A bridge pulls the moving end of a cable chain along a trough beside its runway. Something on the bridge has to reach down and tow it.

Measured from the lower edge of the bridge girder's rear face:
- the girder's face is upright and 160 mm high, with its edges rounded to 12 mm;
- the chain's upper run lies 100 mm below that edge;
- the chain's end bracket clamps round the arm and needs at least 40 mm of it below the edge.

The chain pulls or pushes with up to 200 N along the travel, square to the girder's face, and reverses at every trip. We need 20 a year.

A plain flat does this. I use 50 x 15 mm bar in S235, 160 mm long, standing upright against the girder's face. Half its length overlaps the girder, which leaves 68 mm of weld down each edge above the rounding. The other half hangs below for the bracket.

The pull bends the flat across its thin side. With 200 N at the chain's line, 112 mm below the end of the weld, the moment is 22 N m. The section modulus is 50 x 15²/6 = 1875 mm³, so the stress is 12 MPa. It reverses with the pull, so the steel at the end of the weld swings through 24 MPa. A fillet weld's end stands about 50 MPa for two million swings, so the arm swings through less than half of that. An 8 mm flat would carry the pull at 42 MPa, but its swing of 84 MPa would leave the weld's end only some 400,000 swings, too few for a load that reverses all day. The bracket clamps on, so the arm needs no holes and is finished after two saw cuts.

CAD program (OpenSCAD, mm):

```openscad
// Tow arm, drawn along x; in place x points up, and x = 0 is level with the girder's lower edge.

$fn = 96;

TOW_ARM = [50, 15];  // bar stock: w, h
TOW_ARM_L = 160;

// A length of bar along x, about the origin.
module stock(section, length) {
    cube([length, section[0], section[1]], center = true);
}

stock(TOW_ARM, TOW_ARM_L);
```
